A patrol robot's narrow hull needs a long wall on each side, 200 a year, that closes the bent belly sheet and carries two wheel drives. Measured from the point midway between the axles, at their height, the 2 mm belly's outside runs 60 mm below, rises at ±414 to 62 above, slopes out to ±455 at 132 above and ends at 221; its lower bends have an outer radius of 4. Bulkheads meet the inner face at ±183 and cross channels at ±140, 162 above; a deck rail runs along the outer face from 195 above.

A drive plate lies on the outer face, with M6 screws at ±150 and ±310, each 44 below and 80 above. In its back it carries an O-ring of 125 mm bore round each axle, centred 8 above it, which seals on the wall. Its gear units, at ±234, are 60 wide, reach from 30 below to 55 above, and must pass inward with the plate. Each wheel, 150 mm outside the wall, brings 245 N upward and 196 N sideways at the road, 190 below. Road spray reaches it.

The wall has to join belly, bulkheads, channels and rail into one stiff box, so I make it of 2 mm S235, which welds to them directly. Bare, it would rust in the road spray, so the hull is painted after welding. It stays flat: one laser-cut blank without a bend.

Its outline follows the outside of the belly, with the same 4 mm radius at the lower corners. It therefore covers the belly's edge, and the seam can run round the outside.

Two windows of 68 × 94 mm, centred 12 mm above the axles, let the gear units through with 4 mm at the sides and above and 5 below. Their farthest corners lie 59.8 mm from the O-rings' centres, so 2.7 mm of flat wall is left inside each ring's 62.5 mm radius.

A 2 mm sheet would hold only two turns of an M6 thread. The eight screw holes are therefore 8.7 mm, for pressed-in nuts. They spread the wheels' tilting moment over 620 × 124 mm of wall.

The part in build123d (millimetres):

```python
"""Hull side. x runs along the robot from midway between the axles, y up from the ground, 190 below the axles, and z outward from the inner face."""

from build123d import *

SIDES = (1, -1)
CLINCH_HOLE = 8.7
FOAM_GAP = 4
TYRE_R = 190
AXLE_Y, AXLE_Z = 234, TYRE_R
HULL_T = 2
HULL_BOTTOM = 130
HULL_TOP = 415
HULL_RIM = HULL_TOP - FOAM_GAP
CHIN_Y, KNEE_Z, NOSE_Y, NOSE_Z = 414, 252, 455, 322
HULL_HALF = [(CHIN_Y - HULL_T / 2, HULL_BOTTOM + HULL_T / 2), (CHIN_Y - HULL_T / 2, KNEE_Z), (NOSE_Y - HULL_T / 2, NOSE_Z), (NOSE_Y - HULL_T / 2, HULL_RIM)]
HULL_LINE = [(-y, z) for y, z in reversed(HULL_HALF)] + HULL_HALF  # the middle of the belly sheet
WINDOW_RISE = 12
PLATE_BOLTS = [(x, y) for x in (-310, -150, 150, 310) for y in (-44, 80)]


def holes(d, points):
    with Locations(*points):
        Circle(d / 2, mode=Mode.SUBTRACT)


def hull_side_flat():
    with BuildSketch() as flat:
        Polygon(*[(y, min(z, HULL_RIM - HULL_T / 2)) for y, z in HULL_LINE], align=None)
        offset(amount=HULL_T / 2, kind=Kind.INTERSECTION)
        fillet(flat.vertices().group_by(Axis.Y)[0], 2 * HULL_T)
        with Locations(*[(end * AXLE_Y, AXLE_Z + WINDOW_RISE) for end in SIDES]):  # windows for the reducers
            RectangleRounded(68, 94, 4, mode=Mode.SUBTRACT)
        holes(CLINCH_HOLE, [(x, AXLE_Z + y) for x, y in PLATE_BOLTS])
    return flat.sketch


with BuildPart() as part:
    extrude(hull_side_flat(), amount=HULL_T)

result = part.part
```
